Design the sliding lower half of a telescoping leg, with its lower end as datum.

It moves in a fixed tube of 51 mm bore, and a clamp ring at that tube's mouth, 50.4 mm in bore when slack, grips it anywhere along its length. At the lowest setting its top is the stop: it meets a flat face 467 mm above the datum, and its lower end is then 8 mm inside the ring. At the highest, 75 mm must remain above the ring's lower face, and the user has to see when that point is reached.

Into the lower end goes a plug with a 44.6 mm spigot and a 48 mm rim.

The load is 4.2 kN down, with up to 55 Nm of bending at the ring. The leg gets wet with coolant and may not be greased. 8,000 a year.

Drawn tube of 50 x 2.5 mm in S235 slides in the 50.4 mm ring as delivered, and its 45 mm bore takes the plug's spigot with 0.4 mm to spare. Bending of 55 Nm gives about 13 MPa. It is sawn to 467 mm, the distance to the stop.

Two details are turned. The top 1.5 mm tapers by 0.5 mm on the radius, so that the leg finds its way into the ring. A shallow groove, 1.5 mm wide and 0.2 mm deep, has its upper edge 75 mm below the top. When it shows under the ring, the leg is at its limit. It marks the limit but doesn't stop the leg.

The finish is zinc, 8 µm thick, applied after the plug is welded in and its bead dressed flush with the tube. A proud bead would catch on the ring before the leg reached its stop. Paint would fill the play and be scraped off by the clamp.

CAD program (OpenSCAD, mm):

```openscad
// Inner leg.

$fn = 96;

LOWEST = 600;
HEIGHT = 980;
EDGE = 0.5;  // chamfer of turned edges
ROLLER_D = 50;
RAIL_H = 80;
AXLE_DROP = 21;  // below the top of the rail
CROSS_T = 5;  // web of the crossmember, whose underside is the leg's stop
INNER_D = 50;
INNER_WALL = 2.5;
OVERLAP = 75;
// the inner leg's limit ring and tapered end
MARK_W = 1.5;
MARK_DEPTH = 0.2;
LEAD_IN = 1.5;
PAD_H = 34;
FOOT_GAP = 10;  // room for the plug's rim, the jam nut and its spanner
AXLE_Z = HEIGHT - ROLLER_D / 2;
RAIL_Z = AXLE_Z + AXLE_DROP - RAIL_H;
INNER_Z = PAD_H + FOOT_GAP;
INNER_L = RAIL_Z - CROSS_T - (HEIGHT - LOWEST) - INNER_Z;  // pushed right in, it meets the crossmember

bore = INNER_D / 2 - INNER_WALL;
rim = INNER_D / 2;

module leg() {
    rotate_extrude()
        difference() {
            polygon([
                [bore, 0],
                [rim, 0],
                [rim, INNER_L - LEAD_IN],
                [rim - EDGE, INNER_L],
                [bore, INNER_L]
            ]);
            translate([rim, INNER_L - OVERLAP - MARK_W / 2])  // appears under the band at the rated limit
                square([2 * MARK_DEPTH, MARK_W], center = true);
        }
}

leg();
```
